This is the face to which labs bolt their tools at the end of a small robot arm: ISO 9409-1-50-4-M6, with a 63 h8 rim, a 31.5 H7 recess, four M6 threads on a 50 mm circle at 45° and a 6 H7 pin hole on that circle at 0°. It sits in a ring with a bore of 60.5 mm, 3.3 mm deep, whose seat runs inward to 48 mm and has eight blind M3 threads on a 55 mm circle, from 22.5° on, and a 2.5 mm pin standing 3 mm high on that circle at 90°; the tool face must lie 10.3 mm above this seat. Circuits behind it must stay dry when water splashes, tools weigh up to 2 kg, a brake stop twists it with 29 N m, and 2,000 are needed a year.

Everything here is round and coaxial, so it is turned from 6061-T6, drilled, and anodised against the splashes.

To keep water out, nothing but the screw holes goes right through, and these end in the ring's blind threads. The seat is metal on metal and doesn't seal by itself, so it is coated with flange sealant before the flange goes in, unbroken on the 1.8 mm between the ring's 48 mm bore and the screw holes. The recess is 6 mm deep and leaves a 4.3 mm floor. The M6 threads are 7.6 mm deep, and their drill points stop 0.6 mm short of the back.

A spigot of 60.47 mm centres the flange in the ring. It is 3.5 mm long in a 3.3 mm bore, so the flange rests on the inner seat alone and stands 0.2 mm clear of the ring's rim.

Eight M3 screws hold it. Against 29 N m each must clamp with 29 / (8 x 0.15 x 0.0275) = 880 N, which is light for an M3. Their heads lie 2 mm below the face, in wells of 5.9 mm. A wider well would thin the 1 mm of rim that is left outside them.

The model, in OpenSCAD:

```openscad
// Tool flange. The tool face looks to +Z and lies at z = 29.5; the ring's seat lies at z = 19.2.

$fn = 96;

FLANGE_REACH = 88;
J6_SEAM = 45;
SEAM_GAP = 1;
DOWEL = 2.5;
SLIP = 0.03;
TIGHT = 0.02;
END_PLAY = 0.2;
SEAT = 14;
PAST_SEAM = SEAT - SEAM_GAP / 2;

FLANGE_FACE = FLANGE_REACH - J6_SEAM - PAST_SEAM;
// ISO 9409-1-50-4-M6
FLANGE_D = 63;
FLANGE_STEP = 7;
FLANGE_PCD = 50;
FLANGE_RECESS = 31.5;
FLANGE_PIN = 6;
FLANGE_THREAD = [7.6, 8.8];
RING_END = FLANGE_FACE - FLANGE_STEP;
RING_PILOT = 60.5;
RING_SEAT = RING_END - 3.3;
RING_PCD = 55;
RING_SCREWS = 8;
RING_SINK = 5;
RING_DOWEL = [0, RING_PCD / 2];
PITCH = 1;    // M6
CLEAR = 3.4;  // M3
DOWEL_DEPTH = 3.5;
SPLINE_WELL = 5.9;

eps = 0.01;

// A tapped hole below z = 0, with its tap drill's run-out and point.
module tapped(m, depth, drilled) {
    core = m - PITCH;
    rotate_extrude()
        polygon([
            [0, eps], [m / 2, eps], [m / 2, -depth], [core / 2, -depth],
            [core / 2, -drilled], [0, -drilled - 0.18 * core]
        ]);
}

// A blind dowel hole below z = 0, with its drill's run-out and point.
module reamed(d, depth) {
    rotate_extrude()
        polygon([
            [0, eps], [d / 2, eps], [d / 2, -depth - 0.6],
            [0, -depth - 0.6 - 0.18 * d]
        ]);
}

// A through hole for a ring screw, with a well for its head below z = 0.
module screw_hole() {
    translate([0, 0, -RING_SINK])
        cylinder(d = SPLINE_WELL, h = RING_SINK + eps);
    translate([0, 0, RING_SEAT - FLANGE_FACE - eps])
        cylinder(d = CLEAR, h = FLANGE_FACE - RING_SEAT);
}

module flange_profile() {
    pilot = (RING_PILOT - SLIP) / 2;
    rim = FLANGE_D / 2;
    recess = FLANGE_RECESS / 2;
    step = RING_END + END_PLAY;
    polygon([
        [0, RING_SEAT],
        [pilot - 0.3, RING_SEAT], [pilot, RING_SEAT + 0.3],
        [pilot, step],
        [rim - 0.3, step], [rim, step + 0.3],
        [rim, FLANGE_FACE - 0.5], [rim - 0.5, FLANGE_FACE],
        [recess + 0.5, FLANGE_FACE], [recess, FLANGE_FACE - 0.5],
        [recess, FLANGE_FACE - 6],
        [0, FLANGE_FACE - 6]
    ]);
}

difference() {
    rotate_extrude($fn = 192) flange_profile();

    translate([0, 0, FLANGE_FACE]) {
        for (k = [0 : 3])
            rotate([0, 0, 45 + 90 * k])
                translate([FLANGE_PCD / 2, 0, 0])
                    tapped(6, FLANGE_THREAD[0], FLANGE_THREAD[1]);

        translate([FLANGE_PCD / 2, 0, 0])
            reamed(FLANGE_PIN, FLANGE_PIN);

        for (k = [0 : RING_SCREWS - 1])
            rotate([0, 0, (k + 0.5) * 360 / RING_SCREWS])
                translate([RING_PCD / 2, 0, 0])
                    screw_hole();
    }

    translate([RING_DOWEL[0], RING_DOWEL[1], RING_SEAT])
        rotate([180, 0, 0])
            reamed(DOWEL + TIGHT, DOWEL_DEPTH);
}
```
